A plug's two body halves close with a twist. This small part must stop them from being twisted open by hand. It lies across the underside of the front half. Distances are in mm along it, from the plug's centre line.

- Anchorage: a tunnel 3.6 wide and 2 high, from -9.5 to -2, with an open pocket 6.6 wide beyond -9.5. It is fitted from the other end, without tools.
- Free room from -2 onward: 4 wide, then 6.6 wide from 11.65, with 2.3 of depth to move inward.
- The other half's catch passes over it on closing, then stops with its face at 16. It overlaps the resting part by 1.6.
- A 3 mm screwdriver reaches it between 12 and 15.4.
- It must spring back from -25 to +40 °C.
- 200,000 a year.

One flat piece can be anchor, spring and stop together. I mould it lying flat in PA6 V0, 2 mm thick, so the tool is shallow and needs no slides.

The stem is 3.6 mm wide and fills the tunnel. From the tunnel's mouth to the tip it is 17.8 mm long. Bending it 1.6 mm strains it by about 1.5 x 2 x 1.6 / 17.8² = 1.5%, which polyamide recovers from. With dry polyamide at 3,000 MPa, the force is about 6 N.

The nose is 6.2 mm wide and ends at 15.8, just short of the catch. It is wider than the stem, so its shoulders can rest on the steps of its pocket. A forced twist then goes into the body instead of buckling the stem.

The tail is split by a 1.4 mm slot into two prongs. Their 0.4 mm barbs close up in the tunnel and snap out behind it.

CAD program (build123d, mm):

```python
"""Latch."""

from build123d import *

PLAY = 0.2
RIB_TO = 6.6
LATCH_T = 2
NOSE_FROM, NOSE_TO, NOSE_W, STEM_W = 12, 15.8, RIB_TO - 2 * PLAY, 3.6
TUNNEL_FROM = -9.5
FORK_FROM = -3.5
FORK_GAP = 1.4
BARB_H = 0.4
BARB_L = 2

stem, tail = STEM_W / 2, TUNNEL_FROM - BARB_L
with BuildPart() as latch:
    # Nose, spring stem, and a fork whose barbs snap out behind the tunnel
    with BuildSketch():
        Polygon((tail, 0), (NOSE_TO, 0), (NOSE_TO, NOSE_W / 2), (NOSE_FROM, NOSE_W / 2), (NOSE_FROM, stem),
                (TUNNEL_FROM, stem), (TUNNEL_FROM, stem + BARB_H), (tail, stem - PLAY), align=None)
        mirror(about=Plane.XZ)
        SlotCenterPoint((tail, 0), (FORK_FROM - FORK_GAP / 2, 0), FORK_GAP, mode=Mode.SUBTRACT)
    extrude(amount=LATCH_T)

result = latch.part
```
